A mobile robot's battery hangs in a closed, welded trough, and each side of the trough also carries a wheel motor and stops a rocking axle. With y along the robot from its centre and z up from the ground, the side meets the floor plate's underside at z = 270, a trough floor with its underside at z = 163, and end walls with outer faces at y = -136 and 286; the motor's 142 mm flange centres on y = 215, z = 127, with a 56 mm pilot and six M4 screws on a 130 mm circle, the first level with the centre. The wheel brings 1.13 kN upward as far as 123 mm outside the plate, 315 N sideways at the ground and 40 N m; the axle's flat top edge, at z = 239 from y = -299 to -174, must stop after rising 7 mm, clear of a 30 mm buffer at y = -215, and 100 sides are needed a year.

One flat plate can do all three jobs, so I laser cut it from 6 mm S355. The motor's lobe hangs below the trough floor and bends there: 1.13 kN x 126 mm plus 315 N x 163 mm is 194 N m. Over the flange's 142 mm width that gives 228 MPa, which would leave S235 little margin.

The lobe has the flange's own 71 mm radius, so its lowest point is 56 mm above the ground. A 90 mm arch leads from the belly into it without a notch.

The six M4 holes are tapped. The upper two open into the trough, where nuts would be hard to reach, and the four below its floor are made the same way. The pilot hole is 56.5 mm, which allows for laser tolerance.

At the other end a nose reaches forward to y = -192, with its lower edge at z = 246. That is 7 mm over the axle and 8 mm clear of the buffer. A 15 mm radius eases the nose's inner corner.

The model, in build123d:

```python
"""Tub side. One side of the battery tub. An arch runs from its belly into the lobe that carries a far motor, and its nose is the rocker's hard stop."""

import math
from build123d import *

WHEEL_D = 254
WHEELBASE = 430
AXLE_Y, AXLE_Z = WHEELBASE / 2, WHEEL_D / 2
LOBE_R, MOUNT_PCD, MOUNT_PILOT = 71, 130, 56
FRAME_T = 6
FLOOR_Z = 270
BELLY_Z = 163
TUB_FRONT = -136
TUB_REAR = AXLE_Y + LOBE_R
ARCH_R = 90
ROCKER_TOP = 239
HARD_STOP_Y, HARD_STOP_Z = -192, ROCKER_TOP + 7  # met once a buffer is squeezed by 4
CUT_PLAY = 0.5  # of a turned pilot in a laser-cut hole


def polar(r, angle):
    return r * math.cos(math.radians(angle)), r * math.sin(math.radians(angle))


def bolt_circle(d, count, start=0, z=0):
    return [Pos(*polar(d / 2, start + 360 * k / count), z) for k in range(count)]


def circles(points, d):
    with Locations(*points):
        Circle(d / 2, mode=Mode.SUBTRACT)


def nearest(sketch, *points):
    return [sketch.vertices().sort_by_distance((*p, 0))[0] for p in points]


def plan(places):
    return [(p.position.X, p.position.Y) for p in places]


def motor_seat(y, start, screw_hole):
    """The holes for a motor's flange, in a sketch whose axes are the robot's y and z."""
    circles([(y, AXLE_Z)], MOUNT_PILOT + CUT_PLAY)
    circles(plan(Pos(y, AXLE_Z) * p for p in bolt_circle(MOUNT_PCD, 6, start)), screw_hole)


drop = math.degrees(math.asin((ARCH_R - BELLY_Z + AXLE_Z) / (ARCH_R + LOBE_R)))
touch, centre = (Vector(AXLE_Y, AXLE_Z) - Vector(polar(r, drop)) for r in (LOBE_R, LOBE_R + ARCH_R))
with BuildPart() as part:
    with BuildSketch() as sketch:
        with BuildLine():
            Polyline(
                (TUB_REAR, AXLE_Z), (TUB_REAR, FLOOR_Z), (HARD_STOP_Y, FLOOR_Z), (HARD_STOP_Y, HARD_STOP_Z), (TUB_FRONT, HARD_STOP_Z),
                (TUB_FRONT, BELLY_Z), (centre.X, BELLY_Z),
            )
            TangentArc((centre.X, BELLY_Z), touch, tangent=(1, 0))
            ThreePointArc(touch, (AXLE_Y, AXLE_Z - LOBE_R), (TUB_REAR, AXLE_Z))
        make_face()
        fillet(nearest(sketch, (TUB_FRONT, HARD_STOP_Z)), 15)
        motor_seat(AXLE_Y, 0, 4)
    extrude(amount=FRAME_T)

result = part.part
```
